This is the backbone of a worn frame that holds a person's raised arms; 30 are needed a year. Heights are from the top of its stack of covers, which slide over it with an opening of 20.6 × 40.6 mm. Two arm-carrying plates lie on its front and rear faces, 20 mm apart, and kink 35° forward at +65; each has M4 screws at +9 and +30, 20 mm apart across, and the upper pair sits in 6 mm shear sleeves. A block of 16.6 × 36.6 mm slides inside and stands at +3 on a 3 mm cross pin. M5 screws enter the front face on its centre line at −70, −110, −380 and −400, and an adjustable pair, 40 mm apart, fits anywhere from −220 to −340 in steps of 20. The arms bend it forward with up to 110 N m, when 118 N rests on each elbow, 0.465 m ahead of it.

The covers and the inner block call for a 40 × 20 mm hollow section, and stock 6063-T6 tube with a 1.5 mm wall gives it with only sawing and jig drilling. At the lower M4 holes the section modulus is about 920 mm³, so 110 N m gives 120 MPa, without counting the block inside; 6063-T6 yields at 170 MPa or more. Stress round the holes is higher, so the frame is to be proof-loaded.

The top is sawn at 17.5°, half the plates' kink, and ends 2.5 mm below it on the centre line, so the tube supports both plates right up to their bend.

A 1.5 mm wall holds less than two turns of M5 thread. The front face therefore has eleven countersunk 7 mm holes for rivet nuts, seven of them at 20 mm pitch for the adjustable pair. The M4 holes are 4.5 mm and the sleeve seats 6 mm, through both faces. The seats are reamed at assembly through the plates, so that both holes share one axis.

The model, in build123d:

```python
"""Spine tube."""

from functools import cache
from build123d import *

YOKE_KINK, YOKE_LEAN = 65, 35
CLEAR = {2.5: 2.9, 3: 3.4, 4: 4.5, 5: 5.5}
TUBE_W, TUBE_T, TUBE_WALL = 40, 20, 1.5
SPINE_TUBE, SPINE_MITRE = (-410, YOKE_KINK - 2.5), YOKE_LEAN / 2  # the mitred end bears both yoke plates at their kink
LENGTH_HOLES = list(range(-340, -219, 20))  # back length: the belt plate moves along them in steps of 20
WAIST_BOLTS, BELT_BOLTS, BACK_BOLTS, RIVET_NUT = (-400, -380), (-320, -280), (-110, -70), (7, 8, 10)  # the nut's body, sunk head and length
STEM_HOLES = [(y, z) for y in (-10, 10) for z in (9, 30)]
NUT_BLOCK, LEDGE_PIN_D = (3, 36, 14), 3  # its ends and its lightening hole; it stands on a pin across the tube
SHEAR_SLEEVE = (4.5, 6, 6)
STEM_SLEEVES = STEM_HOLES[1::2]


def facing(origin, normal):
    return Plane(origin, z_dir=normal).location


def level(z):
    return Plane.XY.offset(z)


def tube(start, end):
    with BuildPart() as length:
        with BuildSketch(level(start)):
            Rectangle(TUBE_T, TUBE_W)
            Rectangle(TUBE_T - 2 * TUBE_WALL, TUBE_W - 2 * TUBE_WALL, mode=Mode.SUBTRACT)
        extrude(amount=end - start)
    return length.part


def front(points, x=TUBE_T / 2):
    return [facing((x, y, z), (1, 0, 0)) for y, z in points]


WAIST_HOLES, BELT_HOLES, BACK_HOLES = [[(0, z) for z in bolts] for bolts in (WAIST_BOLTS, BELT_BOLTS, BACK_BOLTS)]
RIVET_NUTS = [*WAIST_HOLES, *[(0, z) for z in LENGTH_HOLES], *BACK_HOLES]
LEDGE = facing((0, TUBE_W / 2, NUT_BLOCK[0] - LEDGE_PIN_D / 2), (0, 1, 0))


@cache
def make_spine_tube():
    with BuildPart() as spine:
        add(tube(SPINE_TUBE[0], SPINE_TUBE[1] + TUBE_T))
        split(bisect_by=Plane(Pos(0, 0, SPINE_TUBE[1]) * Rot(0, SPINE_MITRE, 0)), keep=Keep.BOTTOM)
        with Locations(*front(RIVET_NUTS)):
            CounterSinkHole(RIVET_NUT[0] / 2, RIVET_NUT[1] / 2, 2 * TUBE_WALL, 90)
        with Locations(*front(STEM_HOLES)):
            Hole(CLEAR[4] / 2)
        with Locations(*front(STEM_SLEEVES)):
            Hole(SHEAR_SLEEVE[1] / 2)
        with Locations(LEDGE):
            Hole(LEDGE_PIN_D / 2)
    return spine.part


result = make_spine_tube()
```
